A robot's load deck stands on two side supports; this is the right one, and we need 300 a year.

Datum: middle of its foot, on the body's top cover, at the outer face; x forward, y inward, z up. It screws to M6 threads at (±22, 15) under the cover. The deck lies at z = 80, and is held by M4 screws from above at (±84, 15), which need threads here. The foot screws go in from straight above, before the deck is on.

The load is 300 N down, at x = 92 and y = 15. A rib, 4 mm thick, will be welded to the inner face of each leg, from (±55, z 21) to (±104, z 76).

Two cable plugs stand on the cover 33 mm inward. They are pulled up and out sideways through this part, and sweep x = -14 to 14, z = 28 to 56. Visitors see it. Indoor.

The deck needs support far ahead of a short foot, so the bracket is an arch: 120 mm long at the foot and 286 at the top. It is 3 mm S235, laser-cut, with two flanges bent inward, then powder coated. The 25 mm foot flange stops 8 mm short of the plugs.

A window up to z = 66 lets the plugs out with room for fingers. It leaves a front leg about 15 mm wide at its narrowest and 17 at its lower end, where the load stands 32 mm ahead: 9.6 N·m / 145 mm³ = 66 MPa in the plane of the sheet.

Sideways is harder. The load sits 13.5 mm in from the sheet's middle, and on the bare leg that would be about 180 MPa of the 235 at yield. I therefore keep the leg's inner face flat and clear for the rib.

The 28 mm top flange has two holes for M4 press nuts, and two 12 mm holes straight above the foot screws, which pass screw and driver.

CAD program (FreeCAD, mm):

```python
"""Right bracket."""

import FreeCAD as App
import Part
from FreeCAD import Vector

CLEAR = {2.5: 2.7, 3: 3.4, 4: 4.5, 5: 5.5, 6: 6.6}  # clearance hole by thread
CLINCH = {3: (4.2, 6.3, 1.5), 4: (5.4, 7.9, 2.0), 5: (6.4, 8.7, 2.0), 6: (8.7, 11.0, 4.0)}  # shank, body, height
FOOT_SCREW_X, RAIL_Y = 22, 145
DECK_W = 320
BRACKET_T, BRACKET_H, BRACKET_FOOT, BRACKET_TIP, BRACKET_FOOT_W, BRACKET_TOP_W = 3, 80, 60, 143, 25, 28
BRACKET_WAIST, BRACKET_STRAIGHT, ACCESS_D = (92, 47), 7, 12
WINDOW_TOP, WINDOW_REAR, WINDOW_FRONT, WINDOW_R = 66, -91, 89, 4
WINDOW_ARCS = [(-45, 33), (12, 19), (34, 20.5), (53, 29)]  # through, to, through, to
RAIL_SCREW_X = 84


def polyline(*points):
    """A polyline through (x, z) points on the web's outer face."""
    return Part.makePolygon([Vector(x, 0, z) for x, z in points])


def arc(*points):
    """An arc through three (x, z) points on the web's outer face."""
    return Part.Arc(*[Vector(x, 0, z) for x, z in points]).toShape()


def bends(shape, y):
    """The full-length edges along the web at the given y."""
    return [e for e in shape.Edges
            if abs(e.Length - 2 * BRACKET_TIP) < 1e-4 and abs(e.CenterOfMass.y - y) < 1e-4]


# Bent sheet: foot, web and top flange; the inner radius is one thickness
section = Part.makePolygon([Vector(-BRACKET_TIP, y, z) for y, z in [
    (0, 0),
    (BRACKET_FOOT_W, 0),
    (BRACKET_FOOT_W, BRACKET_T),
    (BRACKET_T, BRACKET_T),
    (BRACKET_T, BRACKET_H - BRACKET_T),
    (BRACKET_TOP_W, BRACKET_H - BRACKET_T),
    (BRACKET_TOP_W, BRACKET_H),
    (0, BRACKET_H),
    (0, 0),
]])
bracket = Part.Face(section).extrude(Vector(2 * BRACKET_TIP, 0, 0))
bracket = bracket.makeFillet(2 * BRACKET_T, bends(bracket, 0))
bracket = bracket.makeFillet(BRACKET_T, bends(bracket, BRACKET_T))

# Outline seen from the front
tip_z = BRACKET_H - BRACKET_STRAIGHT
waist_x, waist_z = BRACKET_WAIST
outline = Part.Wire([
    polyline((-BRACKET_FOOT, BRACKET_STRAIGHT), (-BRACKET_FOOT, 0), (BRACKET_FOOT, 0), (BRACKET_FOOT, BRACKET_STRAIGHT)),
    arc((BRACKET_FOOT, BRACKET_STRAIGHT), BRACKET_WAIST, (BRACKET_TIP, tip_z)),
    polyline((BRACKET_TIP, tip_z), (BRACKET_TIP, BRACKET_H), (-BRACKET_TIP, BRACKET_H), (-BRACKET_TIP, tip_z)),
    arc((-BRACKET_TIP, tip_z), (-waist_x, waist_z), (-BRACKET_FOOT, BRACKET_STRAIGHT)),
])
bracket = bracket.common(Part.Face(outline).extrude(Vector(0, BRACKET_TOP_W, 0)))

# Window in the web, rounded at its top corners
window = Part.Face(Part.Wire([
    arc((WINDOW_REAR, WINDOW_TOP), *WINDOW_ARCS[:2]),
    arc(*WINDOW_ARCS[1:]),
    polyline(WINDOW_ARCS[-1], (WINDOW_FRONT, WINDOW_TOP), (WINDOW_REAR, WINDOW_TOP)),
])).extrude(Vector(0, BRACKET_T, 0))
corners = [e for e in window.Edges
           if abs(e.CenterOfMass.z - WINDOW_TOP) < 1e-4 and abs(e.CenterOfMass.y - BRACKET_T / 2) < 1e-4]
window = window.makeFillet(WINDOW_R, corners)
bracket = bracket.cut(window)

hole_y = DECK_W / 2 - RAIL_Y
top_z = BRACKET_H - BRACKET_T
for side in (-1, 1):
    rail_hole = Part.makeCylinder(CLINCH[4][0] / 2, BRACKET_T, Vector(side * RAIL_SCREW_X, hole_y, top_z))
    # the foot's screws and their driver pass through these before the deck goes on
    access_hole = Part.makeCylinder(ACCESS_D / 2, BRACKET_T, Vector(side * FOOT_SCREW_X, hole_y, top_z))
    foot_hole = Part.makeCylinder(CLEAR[6] / 2, BRACKET_T + 2, Vector(side * FOOT_SCREW_X, hole_y, -1))
    bracket = bracket.cut(rail_hole).cut(access_hole).cut(foot_hole)

result = bracket.removeSplitter()
Part.show(result)
```
